A torch-cleaning station hangs beside a robot's pedestal. Your part is the level arm that carries it.

Take the outer face of the vertical mounting flange as datum. The flange is 110 x 110 mm and the arm starts at its middle. Two upright posts, each 50 mm square, stand on the arm's top with their axes 187 and 415 mm out. A 6 mm gusset plate stands along the top's centre line from 240 to 390 mm. All joints are welded.

Posts, shelf and cleaner weigh about 155 N together and bend the arm's root with 80 N m. The torch returns to the same spot each time, so the arm must not sag visibly. Spatter and dust. 60 a year.

The posts are 50 mm square, so I take square tube of the same width: their walls stand over the arm's walls. The posts' seams across the arm run on its flat top, but for the last one, which joins the outer post flush at the arm's end. Those along the arm fill the grooves over its rounded corners, which are 0.8 mm open at the inside of the post's wall and 6 mm at its outside. It is S235 with a 3 mm wall, sawn square at both ends.

The length is 440 mm, which ends flush with the outer post (415 + 25).

At the root, 80 N m and the arm's own weight on a section modulus of about 7,800 mm³ give 11 MPa. Strength doesn't decide anything here; stiffness does. Even if the full moment acted along the whole arm, its end would drop by only about 0.2 mm. The arm has no holes, because posts, gusset and flange are all welded on, and the bracket is painted as one piece.

CAD program (CadQuery, mm):

```python
"""Bracket arm, drawn upright: z = 0 lies on the flange's outer face, and z runs out along the arm."""

import cadquery as cq

BRACKET_TUBE = (50, 3)
BRACKET_ARM = 440


def oblong(w, h, r, length):
    return cq.Workplane("XY").rect(w, h).extrude(length).edges("|Z").fillet(r)


length = BRACKET_ARM

side, wall = BRACKET_TUBE

result = oblong(side, side, 2 * wall, length).cut(oblong(side - 2 * wall, side - 2 * wall, wall, length))
```
